- Ends the wrist tube of a robot arm and carries the hand. 150 a year.
- Datum: the tube's front edge and axis. The tube is wound glass fibre, 60 mm outside and 57 mm inside. Another part's spigot fills it from 27 mm behind the edge.
- The hand's frame is a 2 mm steel web that lies flat against the front. It has M3 clearance holes 18 mm either side of the axis, 9 mm above and below it. Its screws reach 6 mm past the web.
- Cables pass through web and plug in a nylon bush, 13 mm across and 9 mm long, centred 13 mm above the axis.
- An M3 screw holds the hand's covers from below. It passes through the tube 17 mm behind the edge and reaches to 23 mm from the axis.
- Pressing on a pipette tip puts 25 N upward on the hand, 69 mm ahead of the edge.

A tube wall of 1.5 mm cannot hold threads, so the plug supplies them all. It is a cup turned from aluminium bar, 56.8 mm across, which leaves 0.1 mm of glue all round.

The closed end is flush with the tube and gives the web a flat seat. It is 7 mm thick: the four M3 screws get 6 mm of thread, twice their diameter, and the 9 mm bush just fills web and floor together. Pressing on a tip gives 25 x 69 = 1.7 N m. Taken over the 18 mm between the screw rows alone, that is 1,725 / 18 / 2 = 48 N a screw.

Behind the floor, a 46 mm bore saves weight at the end of the arm and leaves room for the cables. The remaining 5.4 mm wall holds the M3 thread for the covers' screw.

The plug is 22 mm long, which covers that screw with 3.5 mm to spare and stops 5 mm short of the spigot. The holes are drilled in a jig.

CAD program (FreeCAD, mm):

```python
"""Wrist plug. x runs forward along the tube's axis, with the tube's front edge at x = 82; z is up."""

import FreeCAD as App
import Part
from FreeCAD import Vector

X = Vector(1, 0, 0)
Z = Vector(0, 0, 1)
BOTH = (1, -1)
GLUE = 0.1
TUBE_D = 60
TUBE_WALL = 1.5
PLUG_D = TUBE_D - 2 * TUBE_WALL - 2 * GLUE
BUSH_D = 13
CHIN_SCREW = Vector(65, 0, -33)
WEB_X = 82
PLUG_L = 22
PLUG_BORE = 46
PLUG_FLOOR = 7
WEB_SCREWS = [Vector(WEB_X, a * 18, b * 9) for a in BOTH for b in BOTH]
WEB_HOLE = Vector(WEB_X, 0, 13)


def rods(points, way, d, length):
    return [Part.makeCylinder(d / 2, length, p, way) for p in points]


back, floor = WEB_X - PLUG_L, WEB_X - PLUG_FLOOR
plug = Part.makeCylinder(PLUG_D / 2, PLUG_L, Vector(back, 0, 0), X)
plug = plug.cut(Part.makeCylinder(PLUG_BORE / 2, floor - back, Vector(back, 0, 0), X))

holes = rods(WEB_SCREWS, -X, 3, PLUG_FLOOR)
holes += rods([WEB_HOLE], -X, BUSH_D + GLUE, PLUG_FLOOR)
holes += rods([CHIN_SCREW], Z, 3, 15)
for hole in holes:
    plug = plug.cut(hole)

result = plug
Part.show(result)
```
